The patient's end of a leg exerciser has a steel base plate, with a beam held 8 mm above it. Two supports fill this gap, 75 mm apart along the beam. One stands under an end block 16 mm long and 87.6 mm wide, which has M4 threads 22 mm to each side of the beam's midline. The other stands under the beam itself, 115 mm wide, with M4 threads 50.75 mm to each side. Screws come up through the plate. When the drive is overloaded, 1,060 N passes between plate and beam along the beam. The machine is used indoors, and 800 supports are needed a year.

Both places have the same gap, so one piece can serve both if it carries both pairs of holes. I drill four holes of 4.5 mm, at 22 and 50.75 mm to each side of the middle, and each place uses its own two.

The piece is a length of 6061-T6 flat bar, 16 x 8 mm, sawn to 113 mm. That leaves 1 mm under each edge of the beam, and 16 mm matches the end block's length. The bar's own thickness sets the height, so no face needs machining.

The push is carried by friction. Four M4 screws at an assumed 3 kN each, with a friction of 0.15, hold 1,800 N against the 1,060 N. The bar is solid round the screws and cannot give under their clamping.

CAD program (FreeCAD, mm):

```python
"""Beam spacer."""

import FreeCAD as App
import Part
from FreeCAD import Vector

BEAM_Z = 16
CABLE_WAY = (46.5, 55)
UNDER_Y, WAY_Y = 22, sum(CABLE_WAY) / 2  # bolts into the bearing blocks and into the beam
SPACER_W, SPACER_L = 16, 113
PLATE_T, FOOT_H = 3, 5
HIP_Z = FOOT_H + PLATE_T
CLEARANCE = {2: 2.4, 3: 3.4, 4: 4.5, 5: 5.5, 6: 6.6}
SIDES = (1, -1)  # the two sides of the beam's midline, along y


def holes(part, places, d, depth):
    """Holes in the part being built."""
    return part.cut([Part.makeCylinder(d / 2, depth, p, Vector(0, 0, -1)) for p in places])


SPACER_HOLES = [Vector(0, s * y, 0) for y in (UNDER_Y, WAY_Y) for s in SIDES]

spacer_h = BEAM_Z - HIP_Z
spacer = Part.makeBox(SPACER_W, SPACER_L, spacer_h, Vector(-SPACER_W / 2, -SPACER_L / 2, -spacer_h))
spacer = holes(spacer, SPACER_HOLES, CLEARANCE[4], BEAM_Z)

result = spacer
Part.show(result)
```
